A prosthetic finger's middle joint needs its pin. A fork straddles the phalanx, and the pin joins them.

From the joint's middle plane, each fork eye runs from 5.95 to 7.5 mm out and is bored 3.0 mm. Outside each eye is a round seat, 5 mm across and 0.8 mm deep. Between the eyes, the phalanx holds two plain polymer bushes for a 3 mm pin, each 2.5 mm long, with outer faces 5.9 mm out. The bushes are the wearing surface, so the pin must turn with the fork.

From the far side comes an M2 screw with a 4.8 mm head, which reaches 4 mm in. Tightening it must not pinch the fork onto the phalanx.

Worst case, the fork pulls with 376 N, shared by both sides. The joint gets wet and is taken apart for service. 1,200 a year.

Wet use and a bush that wants a smooth journal point to stainless steel. I take cold-drawn 303, which turns and taps well, and passivate it.

The shank is 2.98 mm, free in the far eye and running in the bushes. Under the head it grows to 3.03 mm for 1.3 mm. That part is tight in the first eye, which is 1.55 mm thick, so the pin turns with the fork and the tight length never enters a bush.

The shank is 15 mm long, exactly the distance between the two seats. The screw's head therefore lands on the pin's end and can't draw the cheeks together. That holds only if the pin isn't short: the fork has 0.05 mm of play at each bush, 0.1 mm in all. I hold the shank to between 15.00 and 15.05 mm, so the seats may be up to 15.1 mm apart before the screw can pinch.

The M2 thread is 5 mm deep and weakens the pin under one bush. There, 188 N shears a ring of 3.8 mm²: 49 MPa, which is modest. Bending counts for more. From the middle of the eye to the middle of the bush is 2.075 mm, so the ring, with a section modulus of 2.07 mm³, bears 390 N mm: 188 MPa. Annealed 303 yields at about 200 MPa and would leave almost nothing in hand. The bar must therefore be cold-drawn, with a yield strength of at least 400 MPa, which is 2.1 times the stress.

The head is 4.8 by 1 mm, with a three-lobed recess 0.6 mm deep to hold it while the screw is turned.

The part in build123d (millimetres):

```python
"""Pivot pin. It turns with the fork, in two bushes.

Z = 0 is the underside of the head, on the first eye's seat; the shank runs toward -Z, and the joint's middle plane is at Z = -7.5.
"""

import math
from build123d import *

CHAMFER = 0.3
M2 = 2
PIVOT_D = 2.98
PIVOT_HEAD_D = 4.8
PIVOT_HEAD_H = 1
PIVOT_L = 15
PIVOT_TAPPED = 5
PIVOT_SEAT_D = 3.03
PIVOT_SEAT_L = 1.3
LOBE_REACH = 0.9
LOBE_W = 1
LOBE_DEPTH = 0.6


def level(z):
    return Plane.XY.offset(z)


def outline(plane, corners):
    """A sketch on that plane: a polygon of corners (u, v), or (u, v, radius) where they are rounded."""
    points, ends, arcs = [Vector(c[0], c[1]) for c in corners], [], []
    for before, p, after, corner in zip(points[-1:] + points, points, points[1:] + points, corners):
        if len(corner) < 3 or not corner[2]:
            ends.append((p, p))
            continue
        a, b = (before - p).normalized(), (after - p).normalized()
        half = math.acos(a.dot(b)) / 2
        ends.append((p + a * corner[2] / math.tan(half), p + b * corner[2] / math.tan(half)))
        arcs.append(Edge.make_three_point_arc(ends[-1][0], p + (a + b).normalized() * corner[2] * (1 / math.sin(half) - 1), ends[-1][1]))
    with BuildSketch(plane) as sketch:
        make_face([*arcs, *(Edge.make_line(a[1], b[0]) for a, b in zip(ends, ends[1:] + ends))])
    return sketch.sketch


def disc(plane, centre, d):
    with BuildSketch(plane) as sketch:
        with Locations(centre):
            Circle(d / 2)
    return sketch.sketch


def cut(sketch, amount, both=False):
    extrude(sketch, amount, both=both, mode=Mode.SUBTRACT)


def turned(corners, mode=Mode.ADD):
    """A body of revolution about Z, from corners (radius, z)."""
    revolve(outline(Plane.XZ, corners), Axis.Z, mode=mode)


def pivot_profile(shank):
    """A shank under the flat head that pin and screw share."""
    head = PIVOT_HEAD_D / 2
    return [*[(d / 2, z) for d, z in shank], (head, 0), (head, PIVOT_HEAD_H - CHAMFER), (head - CHAMFER, PIVOT_HEAD_H)]


PIVOT_PIN = pivot_profile([(PIVOT_D - 0.3, -PIVOT_L), (PIVOT_D, 0.3 - PIVOT_L), (PIVOT_D, -PIVOT_SEAT_L - 0.2), (PIVOT_SEAT_D, -PIVOT_SEAT_L), (PIVOT_SEAT_D, 0)])


def headed(profile):
    with BuildPart() as part:
        turned([(0, profile[0][1]), *profile, (0, PIVOT_HEAD_H)])
        with BuildSketch(level(PIVOT_HEAD_H)):
            with PolarLocations(LOBE_REACH / 2, 3):
                SlotCenterToCenter(LOBE_REACH, LOBE_W)
        extrude(amount=-LOBE_DEPTH, mode=Mode.SUBTRACT)
    return part.part


with BuildPart() as part:
    add(headed(PIVOT_PIN))
    cut(disc(level(-PIVOT_L), (0, 0), M2), PIVOT_TAPPED)

result = part.part
```
